When the cover of a busway switch plug opens, a small lever must drop into the switch's rocker and hold it OFF; the shut cover must keep it clear. It turns on an 8 mm post with 4.4 mm between shoulder and clip, and from that axis (x right, y back, in mm) the shut cover's inside face is at y −22.5, its hinge 255 mm to the right, and the rocker's axis at 43.5/36 with a rim of 42 mm radius, whose notch, 9 mm wide and 5 mm deep, faces left at OFF and moves toward the cover as the rocker turns to ON. A coil spring, 8 mm outside and of 0.8 mm wire, pushes right with 20 N from a fixed face at x −19, y 14, and is 11 mm long while the cover is shut. Someone may force the rocker with a tool, 200 N at 34 mm, which puts 200 x 34 / 40 = 170 N on the notch; 3,000 a year, greased, indoors.

The cover's movement has to become a tooth's movement at the rocker, and a flat lever with two arms does that. It is laser-cut from 4 mm S235 steel and zinc-plated, with an 8.2 mm hole for its post.

One arm ends in a nose of 4 mm radius that rests on the shut cover. As the cover leaves, the nose follows it for about 6 mm and the lever turns 13 degrees. With the hinge so far away, the cover has then opened only 1.5 degrees.

The other arm carries the tooth, 6.7 mm wide for the 9 mm notch. It stands 2.5 mm clear of the rim while the cover is shut. Once home, its contact lies to the right of the pivot, so a rocker forced toward ON pulls it deeper in. At 170 N its root sees about 170 x 7.6 / (4 x 6.5² / 6) = 46 MPa.

A tongue 7 mm long and 4 mm wide keeps the spring in place.

The part in CadQuery (millimetres):

```python
"""Pawl. As the shut cover holds it by its nose. When the cover opens, its tooth drops into the rocker's notch and holds it OFF."""

import math

import cadquery as cq

T = 1.5                                     # the cover's sheet
PLAY = 0.2
LEVER_T = 4
POST_D = 8
PAWL_AT = (-112, 24)
PAWL_NOSE = 28
PAWL_NOSE_R = 4
PAWL_ARM = [(5, 6), (-1, 20), (-7, 28), (-8.5, 32), (-1, 33.5), (-2.5, 40), (-17.5, 36.5), (-15.5, 27), (-8, 19), (-8, 0)]
PAWL_SEAT = (-8, 14)
PAWL_TONGUE = (7, 4)

nose = cq.Vector(PAWL_NOSE, T + PAWL_NOSE_R - PAWL_AT[1])
nose_angle = math.degrees(math.atan2(nose.y, nose.x))

hub = cq.Workplane("XY").circle(POST_D + 1).extrude(LEVER_T)
arm = cq.Workplane("XY").polyline(PAWL_ARM).close().extrude(LEVER_T)
finger = (
    cq.Workplane("XY")
    .center(nose.x / 2, nose.y / 2)
    .slot2D(nose.Length + 2 * PAWL_NOSE_R, 2 * PAWL_NOSE_R, nose_angle)
    .extrude(LEVER_T)
)
# tongue for its spring
tongue = (
    cq.Workplane("XY")
    .center(*PAWL_SEAT)
    .rect(2 * PAWL_TONGUE[0], PAWL_TONGUE[1])
    .extrude(LEVER_T)
)

pawl = (
    hub.union(arm)
    .union(finger)
    .union(tongue)
    .faces("<Z")
    .workplane(origin=(0, 0, 0))
    .hole(POST_D + PLAY)
)

result = pawl
```
